Two of a drone's rotors turn clockwise seen from above, and each has two folding blades that swing freely on shoulder screws 5.2 mm from the rotor's axis and are pulled straight by the spin. The screw's shank is 3 mm across and 2.85 mm long under a head 4.3 mm across, standing on the flat top of an 18 mm motor. A pair lifts 0.55 N at 6,800 rpm in hover and 1.25 N at 10,300 rpm, with no part farther than 71 mm from the axis. Assemblers must tell the blade from the anticlockwise kind by eye; 400,000 a year.

At 10,300 rpm a blade of about 1.15 g, with its centre 32 mm from the axis, pulls 0.00115 × 1,079² × 0.032 = 43 N on its screw. The eye is 6.2 mm across with a 3.15 mm bore. Its 2.7 mm web leaves 8 mm² beside the hole, so the stress is 5 MPa. Glass-filled nylon carries that easily and keeps a thin blade stiff. The web is 0.15 mm shorter than the shank, so the blade stays free when the screw is tight.

The span is 64 mm from the pivot. The chord grows to about 15 mm near 24 mm out and narrows to the tip, while the pitch falls from about 17° to 9° as the speed rises outward. Thickness goes from 2.0 mm at the root to 0.9.

The trailing edge is 0.3 mm, reached over only the last 1.2 mm, so that plastic from the gate at the eye still fills it. Two pips under the root mark the hand.

CAD program (build123d, mm):

```python
"""Blade B, for the clockwise rotors. The origin is on the blade's pivot, 5.2 from the rotor's axis; z = 0 is the underside of the eye."""

from math import atan2, cos, radians, tan
from build123d import *

DRAFT = 1.0
PIP_D = 0.9
PIP_PITCH = 1.5
PIP_H = 0.2
BLADE = [(1.5, 2.2, -2.2, 2.3, 1.6, 2.0), (4.5, 3.6, -3.4, 3.1, 1.1, 1.9), (8.5, 5.3, -5.1, 3.9, 0.8, 1.6), (15, 6.6, -7.1, 4.6, 0.7, 1.4), (24, 6.6, -8.6, 4.7, 0.6, 1.2),
         (34, 6.1, -8.7, 4.4, 0.9, 1.1), (44, 5.3, -7.7, 4.0, 1.5, 1.0), (53.5, 4.2, -5.7, 3.6, 2.0, 0.95), (60, 3.2, -3.8, 3.4, 2.3, 0.9), (64, 2.5, -2.5, 3.3, 2.5, 0.9)]
BLADE_CAMBER, TIP_R = 0.04, 1.5
BLADE_WALL, BLADE_NOSE, BLADE_PIPS, BLADE_PIPS_Z = 0.9, 1.5, 6, 1.7
TRAILING_EDGE, BLADE_TAPER = 0.3, 1.2  # the taper to the trailing edge is short, so that the mould fills it
EYE_D, EYE_H, EYE_WEB, EYE_PLAY = 6.2, 3.8, 2.7, 0.15
SHANK_D = 3
HEAD_D = 4.3


def slope(angle):
    return tan(radians(angle))


def outline(corners, z=0.0, inset=0.0):
    """A closed wire through corners (x, y, radius) at height z, moved inward by inset."""
    points = [Vector(c[0], c[1], z) for c in corners]
    sense = 1 if sum(a.cross(b).Z for a, b in zip(points, points[1:] + points[:1])) > 0 else -1
    ends = []
    for k, p in enumerate(points):
        a, b = (p - points[k - 1]).normalized(), (points[(k + 1) % len(points)] - p).normalized()
        turn = atan2(a.cross(b).Z, a.dot(b)) * sense
        p += Vector(0, 0, sense).cross(a + b) * (inset / (1 + a.dot(b)))
        r = max(corners[k][2] - (inset if turn > 0 else -inset), 0.2) if any(corners[k][2:]) else 0
        run = r * tan(abs(turn) / 2)
        ends.append((p - a * run, p + (b - a).normalized() * (r / cos(turn / 2) - r), p + b * run) if r else (p, None, p))
    edges = []
    for (start, middle, end), following in zip(ends, ends[1:] + ends[:1]):
        if middle is not None:
            edges.append(Edge.make_three_point_arc(start, middle, end))
        if (following[0] - end).length > 1e-5:
            edges.append(Edge.make_line(end, following[0]))
    return Wire(edges)


def drafted(corners, z0, z1, draft=DRAFT, inset=0.0, at=None):
    """A prism that narrows from z0 to z1; the outline holds at the height at (z0 if left out)."""
    rate = slope(draft) * (1 if z1 > z0 else -1)
    if not draft:
        return Solid.extrude(Face(outline(corners, z0, inset)), (0, 0, z1 - z0))
    return Solid.make_loft([outline(corners, z, inset + (z - (z0 if at is None else at)) * rate) for z in (z0, z1)], ruled=True)


def boss(points, z0, z1, d, draft=DRAFT, mode=Mode.ADD):
    """Round posts from z0 to z1, d across at z1."""
    height, base = abs(z1 - z0), (Align.CENTER, Align.CENTER, Align.MIN)
    with Locations(*(Plane((p[0], p[1], z0), x_dir=(1, 0, 0), z_dir=(0, 0, z1 - z0)) for p in points)):
        if draft:
            Cone(d / 2 + height * slope(draft), d / 2, height, align=base, mode=mode)
        else:
            Cylinder(d / 2, height, align=base, mode=mode)


def pips(x, y, hand):
    """Centres of the marks for the hand, in a row from x."""
    return [(x + k * PIP_PITCH, y) for k in range(1 if hand > 0 else 2)]


def turned(profile):
    """A solid of revolution about z from (radius, z) points."""
    return Solid.revolve(Face(Wire.make_polygon([(r, 0, z) for r, z in profile])), 360, Axis.Z)


def camber_line(row, t):
    """The point of a blade's mean line at t, from the leading edge (0) to the trailing edge (1)."""
    x, lead, trail, z_lead, z_trail, _ = row
    return Vector(x, lead + (trail - lead) * t, z_lead + (z_trail - z_lead) * t + 4 * BLADE_CAMBER * (lead - trail) * t * (1 - t))


def aerofoil(row):
    """A cambered section with an elliptic nose and a thin trailing edge, thickest at a third of the chord."""
    chord = row[1] - row[2]
    nose, blend, taper = BLADE_NOSE / chord, 1 - 1.3 * BLADE_TAPER / chord, 1 - BLADE_TAPER / chord

    def skin(way, t, edge=BLADE_WALL):
        return camber_line(row, t) + Vector(0, 0, way * (edge + (row[5] - BLADE_WALL) * 2.6 * t ** 0.5 * (1 - t)) / 2)

    curves = [Edge.make_line(skin(1, 1, TRAILING_EDGE), skin(-1, 1, TRAILING_EDGE))]
    for way in (1, -1):
        body = Edge.make_spline([skin(way, nose + (blend - nose) * k / 4) for k in range(5)], parameters=[0, 1, 2, 3, 4])
        knee = body @ 1 + (body % 1) * (taper - blend) * chord
        curves += [body, Edge.make_bezier(skin(way, 0, 0), skin(way, 0, 0.55 * row[5]), body @ 0 - (body % 0) * 0.55 * BLADE_NOSE, body @ 0),
                   Edge.make_bezier(body @ 1, knee, knee, skin(way, 1, TRAILING_EDGE))]
    return Face(Wire(curves))


spin = -1

tip, lead, trail = BLADE[-1][:3]
with BuildPart() as blade:
    loft([aerofoil(row) for row in BLADE])
    add(drafted([(0, -15), (tip - 12, -15), (tip - 0.1, trail + 0.4, TIP_R), (tip - 0.1, lead - 0.4, TIP_R), (tip - 12, 15), (0, 15)], -1, 8, 0), mode=Mode.INTERSECT)
    add(turned([(0, 0), (EYE_D / 2 - 0.04, 0), (EYE_D / 2, EYE_H / 2), (EYE_D / 2 - 0.04, EYE_H), (0, EYE_H)]))
    boss(pips(BLADE_PIPS, 0, spin), BLADE_PIPS_Z + 1, BLADE_PIPS_Z - PIP_H, PIP_D, 0)  # under the root
    with Locations((0, 0, EYE_H)):
        CounterBoreHole((SHANK_D + EYE_PLAY) / 2, HEAD_D / 2 + 0.1, EYE_H - EYE_WEB)
    if spin < 0:
        mirror(about=Plane.XZ, mode=Mode.REPLACE)

result = blade.part
```
